Datum: x = y = 0 on the magnet's axis, z = 0 on the panel.
- Job: rear half of a contactor's body. It holds the magnet core and joins the front housing to a steel mounting plate.
- Plate: 77 wide about x = 6, 1.5 thick, face at z = 5.1; a slot 8.6 wide at x = 6, y = −37 to −19.5, for the latch's lug, spring and spring seat; four 3.5 mm thread-forming screws at x = 6 ± 29, y = ±33, reaching 8 mm in.
- Housing: rests on the rim at z = 54, x = −36.5 to 48.5, y = ±44, and also covers a bay over the latch, x = −6 to 18, out to y = −52.5; two 3.5 mm screws, 10 mm in, at (18.8, −53.5) and (−5, 53.5).
- Core: 68 (y) × 22 (x), underside at z = 9.8, on two rubber cushions 14 × 5 × 3 at y = ±10.
- Coil terminal arms: 12 wide at x = 39.6, leaving through both end walls above z = 43.
- Rail latch: lug 8 wide at x = 6, up to z = 6.1, sliding between y = −33 and −19.5. Its 4 mm spring, with its axis at z = 4.35, needs a fixed seat at y = −33.
- Loads: 12 N m about z from terminal tightening; closing blows.
- Dry cabinet, 100,000 a year.

This is an open box with a rim on one side and a floor on the other, so it moulds in one straight pull. Glass-filled V0 polyamide holds screw threads and takes blows. Walls are 2.2 mm with 0.6° draft.

The 12 N m goes into the plate through four screws on a 44 mm radius, about 12 / (4 × 0.044) = 68 N each. Their bosses are 7.5 mm across with 2.8 mm pilots. The housing's screws lie outside the end walls, so their bosses hang there, each tied back by a 2.2 mm web.

Ribs round the core leave 0.3 mm of play and rise to z = 18.8, so it can sink on its cushions but not wander. Low frames keep the cushions in place, and the core squeezes them by 0.5 mm.

Below z = 40.8 the box narrows to the plate's 77 mm, except at two side pads. Notches 12.6 mm wide let the terminal arms drop in from above. A small wall under the floor seats the latch spring and stops the lug.

The model, in CadQuery:

```python
"""Base."""

from math import radians, tan
import cadquery as cq

DRAFT, WALL, PLAY = 0.6, 2.2, 0.3
BOTH = (-1, 1)
HALF_W = 36.5
WIDTH = 85
RIGHT = WIDTH - HALF_W
MID = RIGHT - WIDTH / 2
SPLIT = 54
BODY_Y = 44
PAD_Y, PAD_NOTCH_Y, BAY_W, BAY_Y = 23, 13, 24, -52.5
BODY_SCREWS = ((18.8, -53.5), (-5, 53.5))  # the housing's screws
BOSS = 7.5
PILOT = 2.8
PLATE_T = 1.5
PLATE_W = 77
RAIL_Z = 3.6
PLATE_SCREWS = [(i * 29, j * 33) for i in BOTH for j in BOTH]
BASE_Z = RAIL_Z + PLATE_T
LUG_W = 8
LUG_Y = -19.5
LATCH_SEATS = (-33, -22)
PEG_Y = LATCH_SEATS[0] - 4
STACK, TONGUE, CORE_WINDOW, LEG = 22, 20, 13, 11
CORE_HALF = TONGUE / 2 + CORE_WINDOW + LEG
CUSHION = (14, 5, 3)
CUSHION_Y = 10
SQUEEZE = 0.5
CORE_Z = BASE_Z + WALL + CUSHION[2] - SQUEEZE
BOBBIN_Z = CORE_Z + LEG
FLANGE_Z = 45
FLANGE_T = 2
CORE_RIB_Y = 21
COIL_X = HALF_W + 3.1
POCKET_W = 12


def pm(half, about=0):
    return about - half, about + half


def block(x, y, z, r=0):
    """A moulded wall, rib or pocket. It narrows by the draft from the first to the second value of z."""
    root = cq.Sketch().rect(abs(x[1] - x[0]), abs(y[1] - y[0]))
    if r:
        root = root.vertices().fillet(r).reset()
    plane = cq.Plane(origin=(sum(x) / 2, sum(y) / 2, z[0]), xDir=(1, 0, 0), normal=(0, 0, z[1] - z[0]))
    return cq.Workplane(plane).placeSketch(root).extrude(abs(z[1] - z[0]), taper=DRAFT)


def peg(d, x, y, z):
    """A moulded boss or hole along z, of diameter d at the first level."""
    height = abs(z[1] - z[0])
    cone = cq.Solid.makeCone(
        d / 2, d / 2 - height * tan(radians(DRAFT)), height, cq.Vector(x, y, z[0]), cq.Vector(0, 0, z[1] - z[0])
    )
    return cq.Workplane(obj=cone)


floor, band = BASE_Z + WALL, FLANGE_Z - FLANGE_T - WALL


def tub(inset):
    r = 3 - inset
    return (
        block(pm(WIDTH / 2 - inset, MID), pm(BODY_Y - inset), (SPLIT, band + inset), r)
        .union(block(pm(PLATE_W / 2 - inset, MID), pm(BODY_Y - inset), (SPLIT, BASE_Z + inset), r))
        .union(block(pm(WIDTH / 2 - inset, MID), pm(PAD_Y - inset), (SPLIT, BASE_Z + inset)))  # side pads
        .union(block(pm(BAY_W / 2 - inset, MID), (BAY_Y + inset, -PAD_Y), (SPLIT, BASE_Z + inset), r))  # bay over the latch
    )


base = tub(0).cut(tub(WALL))

for i in BOTH:
    for j in BOTH:
        base = base.cut(block(pm(1.5, MID + i * WIDTH / 2), pm(1.8, j * PAD_NOTCH_Y), (BASE_Z, floor + 2)))

for x, y in BODY_SCREWS:
    base = (
        base.union(peg(BOSS, x, y, (SPLIT, band)))
        .union(block(pm(WALL / 2, x), (y, (BODY_Y - 1) * y / abs(y)), (SPLIT, band)))
        .cut(peg(PILOT, x, y, (SPLIT, band + 1.7)))
    )

for x, y in PLATE_SCREWS:
    base = base.union(peg(BOSS, MID + x, y, (floor, floor + 9)))
    base = base.cut(peg(PILOT, MID + x, y, (BASE_Z, floor + 7.3)))

for s in BOTH:  # core seat and cushion frames
    base = base.union(block(pm(1), (s * (CORE_HALF + PLAY), s * (CORE_HALF + 5.5)), (floor, BOBBIN_Z - 2)))
    for y in (-CORE_RIB_Y, 0, CORE_RIB_Y):
        base = base.union(block((s * (STACK / 2 + PLAY), s * (STACK / 2 + 6)), pm(1, y), (floor, BOBBIN_Z - 2)))
    y = s * CUSHION_Y
    base = base.union(block(pm(CUSHION[0] / 2 + 2), pm(CUSHION[1] / 2 + 2, y), (floor, floor + 1.3)))
    base = base.cut(block(pm(CUSHION[0] / 2 + PLAY), pm(CUSHION[1] / 2 + PLAY, y), (floor + 1.3, floor)))

# room and seat for the latch spring
base = (
    base.union(block(pm(LUG_W / 2 + 2, MID), (PEG_Y + 2, LUG_Y + 2), (floor, floor + 1.3)))
    .cut(block(pm(LUG_W / 2 + PLAY, MID), (LATCH_SEATS[0], LUG_Y + PLAY), (BASE_Z, BASE_Z + 1.5)))
    .union(block(pm(LUG_W / 2, MID), (LATCH_SEATS[0] - 2.2, LATCH_SEATS[0]), (BASE_Z, RAIL_Z)))
)

# coil notches
for s in BOTH:
    base = base.cut(
        block(pm(POCKET_W / 2 + PLAY, COIL_X), (s * (BODY_Y - 4), s * (BODY_Y + 2)), (SPLIT, FLANGE_Z - FLANGE_T))
    )

result = base
```
